A laser scanner and a camera look down from behind a drone's hub. A short hollow boom carries them and their leads.

Measured aft from the drone's centre:

- Hub: a square seat, 22.5 mm wide, holds the boom from 199 to 222 mm. A screw with a 3.5 mm dog point enters from below at 212 mm.
- Scanner mount: a square sleeve of 22.4 mm slides over the boom from 284 mm and has a floor at 303 mm for the boom's end. An M4 set screw in its top, at 294.5 mm, presses on the boom and holds the mount on it.
- Two leads of 3.4 mm enter from the hub. One leaves downward at 262 mm through a 5 mm grommet, the other goes on to the scanner.
- Scanner, camera and housing weigh about 0.4 kg, centred near 335 mm; hard landings reach 3 g.
- The scanner must not turn about the boom.

20 a year.

Both seats are square, which keeps the scanner from turning, so stock 22.2 mm square tube fits them with a little play.

In 6061-T6 with a 1.6 mm wall it is far stronger than needed: 12 N at 113 mm from the hub, on 799 mm³, is under 2 MPa. The wall gives the dog point something to bear in, and the 19 mm bore passes both leads easily.

The boom runs from 202 to 303 mm. That puts 20 mm in the hub's seat and lets the other end stop on the mount's floor. Sawing sets the length, and only two holes follow, both in the underside: 3.6 mm for the dog point, which fixes the boom lengthwise, and 5 mm for the camera lead's grommet.

The part in build123d (millimetres):

```python
"""Tail boom. z runs along its axis, aft from the drone's centre; y is up."""

from math import radians, sin, tan
from build123d import *

INCH = 25.4
BOX_WALL = 1.6
BOX_R = 2.5
SLEEVE_D = 5
DOG_D = 3.5
TAIL_DOG = 212
BOOM = 7 / 8 * INCH
TAIL_FROM = 202
TAIL_TO = 303
TAIL_LEAD = 262
Y = Vector(0, 1, 0)
Z = Vector(0, 0, 1)
DOWN = (Align.CENTER, Align.CENTER, Align.MAX)
CUT = Mode.SUBTRACT


def at(point, z=Z, x=None):
    """A place at the point, with its own z, and x if that matters."""
    return Location(Plane(origin=point, z_dir=z, x_dir=x))


def outline(corners):
    """A face through corners (x, y) or (x, y, radius)."""
    runs = []
    for before, corner, after in zip([corners[-1], *corners], corners, [*corners[1:], corners[0]]):
        p = Vector(corner[:2])
        if len(corner) == 2:
            runs.append([p])
            continue
        a, b = (Vector(before[:2]) - p).normalized(), (Vector(after[:2]) - p).normalized()
        r, half = corner[2], radians(a.get_angle(b)) / 2
        runs.append([p + a * (r / tan(half)), p + (a + b).normalized() * (r / sin(half) - r), p + b * (r / tan(half))])
    edges = []
    for run, following in zip(runs, [*runs[1:], runs[0]]):
        if len(run) == 3:
            edges.append(Edge.make_three_point_arc(*run))
        if (run[-1] - following[0]).length > 1e-6:
            edges.append(Edge.make_line(run[-1], following[0]))
    return Face(Wire(edges))


def prism(corners, start, end, plane=Plane.XY, mode=Mode.ADD):
    """Extrudes an outline on the plane from start to end."""
    extrude(plane.offset(start) * outline(corners), end - start, dir=plane.z_dir, mode=mode)


def slab(xs, ys, zs, r=0, mode=Mode.ADD):
    (x0, x1), (y0, y1) = sorted(xs), sorted(ys)
    prism([(x, y, r) if r else (x, y) for x, y in ((x0, y0), (x1, y0), (x1, y1), (x0, y1))], *sorted(zs), mode=mode)


def hole(d, depth, *places):
    """Holes that go in against each place's z."""
    with Locations(*places):
        Cylinder(d / 2, depth, align=DOWN, mode=CUT)


def box_tube(w, h, start, end):
    slab((-w / 2, w / 2), (-h / 2, h / 2), (start, end), BOX_R)
    w, h = w - 2 * BOX_WALL, h - 2 * BOX_WALL
    slab((-w / 2, w / 2), (-h / 2, h / 2), (start, end), BOX_R - BOX_WALL, CUT)


with BuildPart() as p:
    box_tube(BOOM, BOOM, TAIL_FROM, TAIL_TO)
    hole(SLEEVE_D, 4, at((0, -BOOM / 2, TAIL_LEAD), -Y))
    hole(DOG_D + 0.1, 4, at((0, -BOOM / 2, TAIL_DOG), -Y))

result = p.part
```
